This 2 m trough carries optical cable over data-hall racks, up to 79 kg/m on brackets 1 m apart, or 0.5 m where more than half of that lies for good, in air up to 50 °C, and must weigh under 9 kg; 20,000 are needed a year. Measured from the middle of the brackets' flat top, M10 thumb screws 12 mm long come up through the 3 mm brackets at 0 and 146 mm to each side, and the same screws hold couplers to the sides, 91 mm up, where the couplers' clamping faces are 396 mm apart; each screw takes a plastic nut 17 mm square and 5 mm thick, and may have to sit anywhere along the length. A cover lands 117 mm up and needs a 2.5 mm catch outside each rim with 6 mm free below it, while the cable wants a smooth space at least 320 mm wide and 90 mm deep.

Since a screw may land anywhere, the section has slots instead of holes and stays the same from end to end: a PVC profile, extruded and sawn square. Three slots open downward and one opens on each side. Each has a 12 mm mouth and an 18 × 6 mm pocket, so the nut has 1 mm of play but can't turn its 24 mm diagonal. Ribs behind the pocket keep the nut near the 3 mm lips. Through the bracket, a screw's tip ends 4 mm short of the floor.

Floor and walls are 4 mm; 5 mm would bring the length to about 9.3 kg. Inside, the trough is 360 mm wide and 100 mm deep, and its 12 mm corners still leave 336 mm of flat floor. The corners are 16 mm outside, so the wall cools evenly. A 6.5 mm round bead ends each wall, flush inside for the cable and 2.5 mm proud outside for the cover.

The model, in CadQuery:

```python
"""Channel."""

from math import cos, radians, tan
import cadquery as cq

LENGTH = 2000
WIDTH = 396  # over the side rails
HEIGHT = 117  # over the bottom rails
INSIDE_WIDTH = 360  # at the floor
INSIDE_DEPTH = 100
WALL = 4  # floor and sides alike; between brackets the floor carries the cable across to the sides
WALL_LEAN = 1  # degrees, outward
CORNER_RADIUS = 12  # inside
BEAD_DIAMETER = 6.5  # the hooks of a snap-on cover catch under the beads
BOTTOM_RAILS = 3
BOTTOM_RAIL_PITCH = 146
SIDE_RAIL_DROP = 26  # from the wall's top to the slot's middle
RAIL_WIDTH = 24
MOUTH = 12
LIP = 3
RIB = 2
NUT_WIDTH, NUT_HEIGHT = 17, 5  # as a DIN 562 M10 square nut; a thumb screw 12 long holds it on a 3 mm bracket
NUT_PLAY = 1  # across and in depth
EDGE_RADIUS = 0.5  # on lips and ribs
ROOT_RADIUS = 1  # where legs and beads meet the wall
FLOOR_Z = HEIGHT - INSIDE_DEPTH
RAIL_HEIGHT = FLOOR_Z - WALL
POCKET_WIDTH = NUT_WIDTH + NUT_PLAY
POCKET_DEPTH = NUT_HEIGHT + NUT_PLAY
BEAD_Z = HEIGHT - BEAD_DIAMETER / 2
OPENING = INSIDE_WIDTH + 2 * (BEAD_Z - FLOOR_Z) * tan(radians(WALL_LEAN))


def profile_plane():
    """The channel's end: x across, y up from the feet of the bottom rails."""
    return cq.Workplane("YZ", origin=(-LENGTH / 2, 0, 0))


def make_rail():
    """Two legs, each with a lip and a rib. The mouth lies on z = 0, and the roots end within the wall."""
    reach = RAIL_HEIGHT + WALL / 2
    rib_z = LIP + POCKET_DEPTH
    # The nut's pocket, and behind the ribs the room for a screw's tip
    leg = (
        profile_plane()
        .polyline([
            (MOUTH / 2, 0),
            (RAIL_WIDTH / 2, 0),
            (RAIL_WIDTH / 2, reach),
            (POCKET_WIDTH / 2, reach),
            (POCKET_WIDTH / 2, rib_z + RIB),
            (MOUTH / 2, rib_z + RIB),
            (MOUTH / 2, rib_z),
            (POCKET_WIDTH / 2, rib_z),
            (POCKET_WIDTH / 2, LIP),
            (MOUTH / 2, LIP),
        ])
        .close()
        .extrude(LENGTH)
        .edges("|X and (not >Z)")
        .fillet(EDGE_RADIUS)
    )
    return leg.mirror("XZ", union=True)


def make_tray():
    """The floor and the walls, up to the middle of the beads."""
    across = WALL / cos(radians(WALL_LEAN))  # the leaning wall, measured level
    outer_foot = INSIDE_WIDTH / 2 + across - WALL * tan(radians(WALL_LEAN))
    return (
        profile_plane()
        .polyline([
            (-OPENING / 2, BEAD_Z),
            (-INSIDE_WIDTH / 2, FLOOR_Z),
            (INSIDE_WIDTH / 2, FLOOR_Z),
            (OPENING / 2, BEAD_Z),
            (OPENING / 2 + across, BEAD_Z),
            (outer_foot, RAIL_HEIGHT),
            (-outer_foot, RAIL_HEIGHT),
            (-OPENING / 2 - across, BEAD_Z),
        ])
        .close()
        .extrude(LENGTH)
        .edges("|X").edges(">>Z[1]").fillet(CORNER_RADIUS)
        .edges("|X and <Z").fillet(CORNER_RADIUS + WALL)
    )


def is_root(edge):
    """Whether a lengthwise edge is the root of a leg or the neck of a bead."""
    y, z = abs(edge.Center().y), edge.Center().z
    under_floor = abs(z - RAIL_HEIGHT) < 0.01 and y < BOTTOM_RAIL_PITCH + RAIL_WIDTH / 2 + ROOT_RADIUS
    on_wall = INSIDE_WIDTH / 2 + WALL < y < OPENING / 2 + WALL + 0.1 and HEIGHT / 2 < z < BEAD_Z - 1
    return under_floor or on_wall


rail = make_rail()

# Bead, flush with the inside; its flat lies within the wall
bead = (
    profile_plane()
    .moveTo(OPENING / 2, BEAD_Z)
    .threePointArc(
        (OPENING / 2 + BEAD_DIAMETER / 2, HEIGHT),
        (OPENING / 2 + BEAD_DIAMETER / 2, BEAD_Z - BEAD_DIAMETER / 2),
    )
    .close()
    .extrude(LENGTH)
)

# Side rail, for couplers and drops
side_rail = rail.rotate((0, 0, 0), (1, 0, 0), 90).translate((0, WIDTH / 2, HEIGHT - SIDE_RAIL_DROP))

channel = (
    make_tray()
    .union(bead)
    .union(bead.mirror("XZ"))
    .union(side_rail)
    .union(side_rail.mirror("XZ"))
)

# Bottom rails, for brackets and couplers
for i in range(BOTTOM_RAILS):
    channel = channel.union(rail.translate((0, (i - (BOTTOM_RAILS - 1) / 2) * BOTTOM_RAIL_PITCH, 0)))

# Roots of the legs and necks of the beads
channel = channel.edges("|X").filter(is_root).fillet(ROOT_RADIUS)

result = channel
```
